Each wheel of a 95 kg skid-steered robot is guided by two equal, parallel arms. Design one that serves as upper and lower arm. Datum: the inner pivot axis, at the arm's middle.

- Inner end: chassis plates face each other at ±65.6 mm, with bushes whose flanges stand 1 mm proud. Shoulder screws (10 mm shoulder, M8 thread 13 mm long) enter from outside and must turn with the arm.
- Outer axis: parallel, 120 mm out. A wheel carrier 90 mm wide sits between the arm's ends, with 10 mm shoulder screws fixed in it; the arm turns on them in plain bushes of 12 mm outside diameter with 1 mm flanges.
- A gearmotor 58 mm in diameter, 60 mm across its flange, fixed to the carrier, reaches inward between the arms. Its axis is 39 mm above the lower arm's pivots and 49 mm below the upper's.
- Swing: 8.5° up, 12° down.
- Load: 885 N lengthwise at the outer axis, either way.
- Mud and water. 240 a year.

The lengthwise load tries to fold two plain legs sideways, so a web joins them into an A. The web is 6 mm thick in a 20 mm deep arm and lies at one face, away from the motor. That leaves 14 mm under the motor's body when level and about 2 mm at full droop; a web at mid-depth would touch it there. The upper arm is the same piece turned over.

At the inner end the screw's shoulder sits in a bored socket 10 mm deep, so the thread behind it takes no bending. The 24 mm long bosses hold socket and thread. Across them the arm measures 128 mm, and the chassis bushes' flanges stand 129.2 mm apart: a 10 x 16 mm shim on each side, nominally 0.5 mm thick and picked at assembly, leaves 0.1 mm of play a side. The outer legs stand 92.2 mm apart: carrier, two bush flanges and 0.1 mm of play a side.

I mill it from 6061-T6 plate. The pocket is open at both ends, with 4 mm fillets at its floor. The bush seats are reamed in line, and black anodising guards the surface while the fits are masked.

The part in CadQuery (millimetres):

```python
"""Wishbone. Y outward from the inner pivot. An A-shaped web braces the legs; it lies low on -Z to pass the motor."""

import cadquery as cq

LEAD_IN = 0.5
ARM_LENGTH = 120
PIVOT_D, BUSH_D, BUSH_FLANGE, END_PLAY = 10, 12, 1, 0.1
CARRIER_HALF = 45
LEG_IN, LEG_OUT, ARM_T = CARRIER_HALF + END_PLAY + BUSH_FLANGE, 64, 20
LEG_WAIST, BOSS_IN, ARM_WEB, ARM_WEB_T, ARM_FILLET = 53, 40, (80, 103), 6, 4  # the web's apex and outer edge
INNER_SOCKET = 10


def mirrored(half):
    """An outline from its right half."""
    return [*half, *((-p[0], *p[1:]) for p in reversed(half))]


def outline(points):
    """A polygon; the third number rounds that corner."""
    corners = [p[:2] for p in points]
    sketch = cq.Sketch().polygon([*corners, corners[0]])
    for x, y, radius in points:
        sketch = sketch.vertices(cq.selectors.NearestToPointSelector((x, y, 0))).fillet(radius).reset()
    return sketch


def wishbone_outline():
    end, (apex, edge) = ARM_T / 2, ARM_WEB
    half = [(BOSS_IN, end, 12), (BOSS_IN, -end, 1.5), (LEG_OUT, -end, 1.5), (LEG_OUT, ARM_LENGTH + end, 1.5), (LEG_IN, ARM_LENGTH + end, 1.5), (LEG_IN, edge, 7)]
    return [(0, apex, 16), *mirrored(half)]


def wishbone_pocket():
    """Open at both ends."""
    end, edge = ARM_T / 2, ARM_WEB[1]
    return mirrored([(BOSS_IN, -3 * end, 8), (BOSS_IN, end + 6, 12), (LEG_WAIST, end + 24, 12), (LEG_WAIST, edge - 18, 12), (LEG_IN, edge - 4, 12), (LEG_IN, ARM_LENGTH + 3 * end, 8)])


def pivot_bore():
    """The through bore with a socket and a chamfered mouth at each end."""
    r, socket_end = PIVOT_D / 2, LEG_OUT - INNER_SOCKET
    half = [(socket_end, 8 / 2), (socket_end, r), (LEG_OUT - LEAD_IN, r), (LEG_OUT, r + LEAD_IN), (LEG_OUT, 0)]
    return cq.Workplane("XY").polyline(mirrored(half)).close().revolve(360, (0, 0), (1, 0))


pocket = (
    cq.Workplane("XY")
    .workplane(offset=ARM_WEB_T - ARM_T / 2)
    .placeSketch(outline(wishbone_pocket()))
    .extrude(ARM_T - (ARM_WEB_T - ARM_T / 2))
    .faces("<Z")
    .edges()
    .fillet(ARM_FILLET)
)
bush_bore = cq.Workplane("YZ", origin=(-LEG_OUT, ARM_LENGTH, 0)).circle(BUSH_D / 2).extrude(2 * LEG_OUT)

arm = (
    cq.Workplane("XY")
    .workplane(offset=-ARM_T / 2)
    .placeSketch(outline(wishbone_outline()))
    .extrude(ARM_T)
    .cut(pocket)
    .cut(pivot_bore())
    .cut(bush_bore)
)

result = arm
```
